- Carries a 200 mm drive wheel on the output shaft of a gearmotor.
- All distances are from the shaft's shoulder, outward.
- Shaft: 17 mm diameter, 38 mm long; the shoulder is 20 mm in diameter. A 5 x 5 x 25 key starts at 5.5 mm and stands 2 mm proud. The end has an M6 thread for a screw with a 22 mm washer.
- Wheel: an 8 mm web with its mid-plane at 37 mm, a 30.1 mm bore and four 6.6 mm holes on a 48 mm circle. Its hollow is 140 mm across.
- The motor's screw heads, on a 66 mm circle, reach out to 3 mm.
- Torque: 30 N m at peak, in both directions. Radial load at the tyre: 890 N on a jolt.
- The wheel must come off without disturbing the shaft.
- Spray and grit. 40 needed a year.

The wheel has to run true to the shaft, so this is a turned part, with the bore and the wheel's seat cut in one chucking. Free-cutting steel machines quickly, and zinc plating protects it from spray.

The body is 30 mm in diameter and 40 long. That is 2 mm longer than the shaft, so the end screw clamps the hub against the shoulder and does not bottom on the shaft. A flange 64 mm across and 7 thick ends at 33 mm, where the web's inner face lies. Beyond it, 7 mm of the body centres the wheel. Four M6 threads pass through the flange, so the wheel comes off while the hub stays on.

At 30 N m the key pushes with 30,000 / 8.5 = 3,530 N. On 20 mm of straight flank, 1.7 mm high, that is about 104 MPa, which the steel carries. The keyway is broached through the whole length.

CAD program (CadQuery, mm):

```python
"""Wheel hub. The inner end, on the shaft's shoulder, is z = 0."""

import cadquery as cq

TRACK = 680
WHEEL_WEB = 8
FACE_X = 296
SHAFT_D = 17
SHOULDER = 7
KEY = 5
HUB_D, HUB_L, HUB_FLANGE, HUB_FLANGE_T, HUB_PCD, HUB_KEYWAY = 30, 40, 64, 7, 48, 10.8
WHEEL_AT = TRACK / 2 - FACE_X
HUB_SEAT = WHEEL_AT - WHEEL_WEB / 2 - SHOULDER  # the wheel's seat, from the hub's inner end

seat = cq.Workplane("XY", origin=(0, 0, HUB_SEAT))

hub = (
    cq.Workplane("XY")
    .circle(HUB_D / 2)
    .extrude(HUB_L)
    .copyWorkplane(seat)
    .circle(HUB_FLANGE / 2)
    .extrude(-HUB_FLANGE_T)
    .faces(">Z")
    .workplane(origin=(0, 0, HUB_L))
    .hole(SHAFT_D)  # H7
)
hub = hub.faces("<Z or >Z").edges().chamfer(0.5)
hub = hub.edges("%CIRCLE").edges(cq.selectors.RadiusNthSelector(-1)).chamfer(0.5)
hub = hub.copyWorkplane(seat).polarArray(HUB_PCD / 2, 45, 360, 4).hole(6)  # M6
hub = hub.cut(
    cq.Workplane("XY").box(HUB_KEYWAY, KEY, HUB_L, centered=(False, True, False))
)  # keyway to DIN 6885

result = hub
```
